Please design the long lower rail of a castored bench frame. Measure from the middle of its length.

It fits between two end rails, 40 mm square, whose inner faces are 1,080 mm apart. Each has a slot 8.2 mm wide between 4.5 mm lips, made for an M8 button head, and a 7 mm hole through which a key reaches that head. Two cross rails, also 40 mm square, butt against the inner side at -490 and +490 mm. Each ends in an M8 button-head screw, head 14 mm across, which your rail must hold and let us tighten from outside. A 7.3 kg panel lies against the outer side, 20 mm from the axis, with M4 screws at -500, 0 and +500 mm.

When one castor hangs over a sill, a quarter of the 110 kg bench, 270 N, crosses an end joint as shear. Dry rooms. We need 80 a year.

Everything that meets this rail wants either a slot or a thread, so I take stock 40 x 40 mm slotted profile in 6063-T6 and saw it to 1,080 mm. A plain tube would need welded nuts or brackets at seven places.

Each end of the core is tapped M8, so a button-head screw stands off it and slides into the end rail's slot. The 270 N of shear on an M8 core of about 33 mm² is about 8 MPa, so one screw an end is enough.

The inner slot takes the cross rails' heads. At -490 and +490 mm I drill 7 mm straight through the bar, so that a key reaches those heads from outside. The outer slot takes M4 slot nuts for the panel, which can shift along it to meet the panel's holes.

The bar is anodised after drilling.

CAD program (CadQuery, mm):

```python
"""Bottom side rail."""

import cadquery as cq

TAP_DRILL = {8: 6.8}
CART_L = 1160
BAR = 40  # slotted profile, slot 8
SLOT, SLOT_LIP, SLOT_DEEP, SLOT_ROOM, SLOT_FLOOR, BAR_RADIUS, BAR_VOID = 8.2, 4.5, 12.2, 20, 11.6, 3, 5.6
INNER_X = CART_L / 2 - BAR
CROSS_X = 490
KEY_HOLE, JOINT_SCREW = 7, 20  # butt joints: a button head in the slot, turned through a key hole

length = 2 * INNER_X


def slot_outline():
    """A T-slot that opens toward +y from a face on y = 0."""
    side = [
        (SLOT / 2, 0),
        (SLOT / 2, -SLOT_LIP),
        (SLOT_ROOM / 2, -SLOT_LIP),
        (SLOT_ROOM / 2, -SLOT_DEEP + (SLOT_ROOM - SLOT_FLOOR) / 2),
        (SLOT_FLOOR / 2, -SLOT_DEEP),
    ]
    return [(-x, y) for x, y in side] + side[::-1]


# Slotted profile with a core for M8
bar = cq.Workplane("XY").box(BAR, BAR, length).edges("|Z").fillet(BAR_RADIUS)

slot = (
    cq.Workplane("XY", origin=(0, BAR / 2, 0))
    .polyline(slot_outline())
    .close()
    .extrude(length / 2, both=True)
)
for k in range(4):
    bar = bar.cut(slot.rotate((0, 0, 0), (0, 0, 1), 90 * k))

bar = (
    bar.faces(">Z").workplane()
    .rarray(BAR - 10, BAR - 10, 2, 2)
    .rect(BAR_VOID, BAR_VOID)
    .cutThruAll()
    .faces(">Z").workplane()
    .hole(TAP_DRILL[8])
)

# End threads
for end in (">Z", "<Z"):
    bar = bar.faces(end).workplane().hole(8, JOINT_SCREW - SLOT_LIP + 2.5)

# Key holes
key_holes = (
    cq.Workplane("YZ")
    .pushPoints([(0, side * CROSS_X) for side in (-1, 1)])
    .circle(KEY_HOLE / 2)
    .extrude(BAR / 2, both=True)
)

result = bar.cut(key_holes)
```
